Where each arm of a spraying drone leaves the hub's canopy, spray and wash water must be kept out. The guard stands upright, glued against the 2.5 mm high end face of the hub's lower plate, whose underside lies 35.5 mm below the arm's axis. It closes the space between a round locking sleeve, 64 mm across on that axis, which turns and slides 32 mm through it, and the canopy, which is lowered over it from above. Inside, the canopy's front edge is rounded, so it narrows outward along the arm. At the plate's end face it is 82.8 mm wide at the axis and has its ceiling 40.7 mm above the axis. 2 mm further out it is 81.3 mm wide at the axis, widens downward by about 2.5 degrees a side, has its ceiling 39.2 mm above the axis and has corners of about 4 mm radius. Each aircraft takes six, so 6,000 a year.

This is a splash guard that has to let a sleeve slide and a canopy drop past, so it should be soft and flat. EPDM sheet 2 mm thick stands up to water and fertiliser, and a steel-rule die cuts the whole outline in one stroke.

The hole is 63 mm, so it presses on the 64 mm sleeve by 0.5 mm all round and wipes it as it slides.

The outline is 85.8 mm wide at its foot and 75.5 mm high. Its sides lean in by 2.5 degrees, as the canopy's do at the guard's front face, so the canopy rubs only over the last 20 mm of its way down. At that face the guard is 85.8 mm wide against the canopy's 84.1 mm at the foot, 82.7 against 81.3 mm at the axis and 79.6 against 77.4 mm at 35 mm above it, and its top lies at 40.0 mm against 39.2 mm. Its front edge therefore bears by 0.7 to 1.1 mm all round, and bends aside. The back edge stands up to 0.7 mm clear near the top, but the front edge closes that gap. The upper corners have a 5 mm radius to follow the canopy. The foot lies level with the plate's underside, and the strip under the hole is 4 mm high.

The part in OpenSCAD (millimetres):

```openscad
// Arm seal. A splash guard behind the canopy's mouth: it wipes the lock sleeve inside and the canopy outside.
// Drawn lying flat: z is the arm's axis, pointing outward, and y is up.

$fn = 144;

PLATE_T = 2.5;
PLATE_IN = 33;
PLATE_OUT = PLATE_IN + PLATE_T;
SEAL = [85.8, 75.5];
SEAL_T = 2;
SEAL_LEAN = 2.5;
SLEEVE_D = 64;
TOP_R = 5;
BOTTOM_R = 1;

// A pair of corner circles, centred at height y above the base and touching the leaning sides.
module corners(r, y) {
    x = SEAL[0] / 2 - y * tan(SEAL_LEAN) - r / cos(SEAL_LEAN);
    for (side = [-1, 1])
        translate([side * x, y])
            circle(r);
}

module outline() {
    difference() {
        translate([0, -PLATE_OUT])
            hull() {
                corners(TOP_R, SEAL[1] - TOP_R);
                corners(BOTTOM_R, BOTTOM_R);
            }
        circle(SLEEVE_D / 2 - 0.5);
    }
}

linear_extrude(SEAL_T)
    outline();
```
